Each of these contacts takes one phase, or earth, from a cable plug into a sealed motor: 4.1 A continuous, 13.4 A at peak. Heights are from the motor's outer face, widths from the contact's middle. The plug wants a blade 2 × 0.5 mm with its tip at 7.8. A plastic socket is moulded round the contact, with a floor from 1.8 to 3.4. Inside, it is soldered into a slotted terminal 2.4 mm across, centred at −7.6 or −11.4, whose 0.5 mm slot is open from −0.2 to 1.9 across the width, or alongside an earth lug at −11. Potting covers the inner end. The motor uses four, so 200,000 are needed a year.

One contact that runs from plug to solder joint saves a wire and a joint per phase. It is blanked flat from 0.5 mm brass C260, without a bend, and gold plated for the plug.

The outer end is the 2 mm blade the plug wants, narrowed to 1.2 mm at the tip as a lead-in. In the socket's floor it widens to 3 mm over a height of 0.8 mm. That anchor has 0.4 mm of plastic above and below it, so the plug can neither push nor pull the blade out.

The tail is 1.4 mm wide and set to one side, from 0.1 to 1.5 mm off the middle, which puts it inside the terminal's slot. It reaches down to −12.5, through nearly the whole of the deepest terminal, so a single blade serves all four places. It carries 4.1 A on 0.7 mm², or 6 A/mm². Between the floor and the terminal, 8 to 12 mm of free tail can flex a little while it is soldered. At the sheet's full 0.5 mm the tail would be as thick as the slot is wide, which leaves no play for tolerances, plating or solder, and some tails would not go in. So from −6 down, just above the nearer terminal, it is coined to 0.4 mm, which gives 0.05 mm of play on each side. This takes one more stage in the blanking tool, ahead of the cut that trims the tail to width. The coined end has 0.56 mm² left and carries 7.3 A/mm², over 6.5 mm at most.

CAD program (build123d, mm):

```python
"""Power blade."""

import math
from build123d import *

POWER_FLOOR = 3.4
POWER_HOLLOW_H = 1.8
BLADE_W, BLADE_T, BLADE_TOP = 2, 0.5, 7.8
BLADE_FOOT, BLADE_TAIL_W, BLADE_ANCHOR_W = -12.5, 1.4, 3
BLADE_TAIL_T, BLADE_COIN_TOP = 0.4, -6  # the tail's end is coined thinner, for play in the terminal's 0.5 slot


def rounded(before, corner, after):
    """Start, middle, end and centre of the arc that rounds a corner (x, y, radius)."""
    at = Vector(*corner[:2])
    u, v = ((Vector(*p[:2]) - at).normalized() for p in (before, after))
    half, middle = math.radians(u.get_angle(v)) / 2, (u + v).normalized()
    leg, centre = corner[2] / math.tan(half), at + middle * (corner[2] / math.sin(half))
    return at + u * leg, centre - middle * corner[2], at + v * leg, centre


def figure(corners, plane=Plane.XY):
    """A polygon; a third number rounds that corner."""
    turns = [rounded(corners[k - 1], c, corners[(k + 1) % len(corners)])[:3] if len(c) > 2 else (Vector(*c),) for k, c in enumerate(corners)]
    edges = []
    for before, turn in zip(turns[-1:] + turns, turns):
        edges.append(Edge.make_line(before[-1], turn[0]))
        if len(turn) > 1:
            edges.append(Edge.make_three_point_arc(*turn))
    face = Face(Wire(edges))
    return plane * (face if face.normal_at().Z > 0 else -face)


def blade_outline():
    """x across, y out of the motor: the tail that reaches in to the solder joint, anchor in the socket's floor, blade with its lead-in."""
    w, anchor, low, high = BLADE_W / 2, BLADE_ANCHOR_W / 2, POWER_HOLLOW_H + 0.4, POWER_FLOOR - 0.4
    half = [(anchor, high, 0.25), (w, high), (w, BLADE_TOP - 0.8), (w - 0.4, BLADE_TOP, 0.25)]
    tail = [(-anchor, low, 0.25), (anchor - BLADE_TAIL_W, low), (anchor - BLADE_TAIL_W, BLADE_FOOT, 0.5), (anchor, BLADE_FOOT, 0.5)]
    return half + [(-c[0], *c[1:]) for c in half[::-1]] + tail


with BuildPart() as blade:
    with BuildSketch(Plane.XZ):
        add(figure(blade_outline()))
    extrude(amount=BLADE_T / 2, both=True)
    with Locations(*[(0, j * (BLADE_TAIL_T + BLADE_T) / 2, BLADE_COIN_TOP) for j in (-1, 1)]):  # coined on both faces
        Box(BLADE_ANCHOR_W + 1, BLADE_T, BLADE_COIN_TOP - BLADE_FOOT + 1, align=(Align.CENTER, Align.CENTER, Align.MAX), mode=Mode.SUBTRACT)

result = blade.part
```
